Staff open a warm cabinet's door with this, many times a day and sometimes with gloves on.

Datum: the point on the door's face midway between the two fixing screws; x along the door, y out from it, z up, mm.
1. M5 screws come through the door at x ±77 and reach 13 beyond its face. Nothing may show in front.
2. The cabinet's lid overhangs above: its lower edge is at z 27 and stands 7 out from the door's face.
3. Leave at least 25 for fingers behind the grip, and reach out no further than 60.
4. Loads: 100 N outward in use, and 150 N downward, which is a 100 N lean with half as much again in reserve.
5. Wiped daily; no sharp edges.

The yearly number is 300, and no casting or moulding tool can be paid for.

Comfort sets the sizes here, since the load is small: 150 N at the middle of a 154 mm span gives 5,775 N mm, and a 25 × 20 mm bar with well-rounded edges sees about 4 MPa.

Without a casting tool I mill a bow handle from a flat bar of 6061-T6 aluminium, then tumble and anodise it. It stands 52 mm out. The grip is 20 mm thick, which leaves 32 mm for the fingers. It is 25 mm high, so its top is at z 12.5, 14.5 mm below the lid's edge.

The bow is 178 mm long, with feet 24 mm wide centred on the screws. Sloped, rounded corners lead from feet to grip, and an 8 mm radius runs along the edges and still leaves a flat band to hold. Each foot has an M5 thread 15 mm deep in an 18 mm hole, so the 13 mm of screw never reaches the bottom.

CAD program (CadQuery, mm):

```python
"""Handle."""

import cadquery as cq

HANDLE_SPAN = 154
HANDLE_OUT = 52
HANDLE_H = 25
HANDLE_FOOT, HANDLE_BAR, HANDLE_SLANT, HANDLE_R = 24, 20, 30, 8
HANDLE_THREAD = 5
HANDLE_TAP = 15
HANDLE_DRILL = 18


def handle_outline(x, y, cut, r):
    """A block with slanted, rounded shoulders, standing on y = 0."""
    return (
        cq.Workplane("XY")
        .polyline([(-x, 0), (-x, y - cut), (cut - x, y), (x - cut, y), (x, y - cut), (x, 0)])
        .close()
        .extrude(HANDLE_H / 2, both=True)
        .edges("|Z and (not <Y)")
        .fillet(r)
    )


out, side, inside = HANDLE_OUT, (HANDLE_SPAN + HANDLE_FOOT) / 2, (HANDLE_SPAN - HANDLE_FOOT) / 2
grip, slant = out - HANDLE_BAR, HANDLE_SLANT - HANDLE_BAR / 2

part = handle_outline(side, out, HANDLE_SLANT, 20).cut(handle_outline(inside, grip, slant, 10))
part = part.faces("|Z").edges("not <Y").fillet(HANDLE_R)

# Tapped holes in the feet
for d, deep in ((HANDLE_THREAD, HANDLE_TAP), (HANDLE_THREAD - 0.8, HANDLE_DRILL)):
    drills = cq.Workplane("XZ").rarray(HANDLE_SPAN, 1, 2, 1).circle(d / 2).extrude(-deep)
    part = part.cut(drills)

result = part
```
